Hold a small motor behind a clear box and let air past it. The motor turns a 56 mm propeller that draws part of its air through the box.

Datum: the box's flat rear face, 68 mm across, which carries your part. The face's openings will be cut to match yours. The motor can is 20 mm round with two flats 15 mm apart. It comes through the face from inside, already centred, and ends 14 mm behind the face. The propeller's boss begins at 18.5 mm and its blades at about 19.

Motor and propeller weigh about 20 g. Thrust is about 0.1 N, and torque is 0.74 N·mm running and 3.5 stalled. The part goes on from behind, over the motor, by hand. It should quieten the motor, and children will touch its rim. The car may not be wider than 100 mm. 50,000 a year, at the lowest cost you can manage.

The loads are tiny, so the motor needs no bracket or screws. I cut a ring from 9 mm EVA foam, which grips the can, damps its noise and gives a soft rim. One stroke of a steel-rule die makes the outline, the windows and the seat.

The seat has the can's own flat-sided shape but is 1 mm smaller, 19 by 14 mm. The squeeze holds the motor lengthwise, and the flats take the torque. At 9 mm the foam leaves about 5 mm of the can standing out behind and about 10 mm of air in front of the blades.

The ring is 70 mm across and just covers the box's edge. A 37 mm hub leaves about 9 mm of foam around the can at its round sides. Four 8 mm spokes on the diagonals carry the hub and are wide enough for the 6 mm double-sided tape that holds the ring to the box. The windows reach out to 55 mm, close to the blade tips, and pass about 1,010 mm².

The part in OpenSCAD (millimetres):

```openscad
// Motor ring.

$fn = 192;

FOAM_T = 9;
RING_D = 70;
RING_IN_D = 55;
RING_HUB_D = 37;
RING_SPOKE_W = 8;
RING_SPOKE_TURN = 45;
RING_SQUEEZE = 1;  // the seat is smaller than the motor can
CAN_D = 20;
CAN_FLATS = 15;

// The flat-sided outline of a 130 motor.
module can_section(inset = 0) {
    intersection() {
        circle(d = CAN_D - 2 * inset);
        square([2 * CAN_D, CAN_FLATS - 2 * inset], center = true);
    }
}

module ring_windows() {
    fillet_r = 0.5;
    offset(r = fillet_r) offset(delta = -fillet_r)
        difference() {
            circle(d = RING_IN_D);
            circle(d = RING_HUB_D);
            for (a = [0, 90])
                rotate(RING_SPOKE_TURN + a)
                    square([RING_D, RING_SPOKE_W], center = true);
        }
}

module ring() {
    linear_extrude(height = FOAM_T)
        difference() {
            circle(d = RING_D);
            can_section(RING_SQUEEZE / 2);
            ring_windows();
        }
}

ring();
```
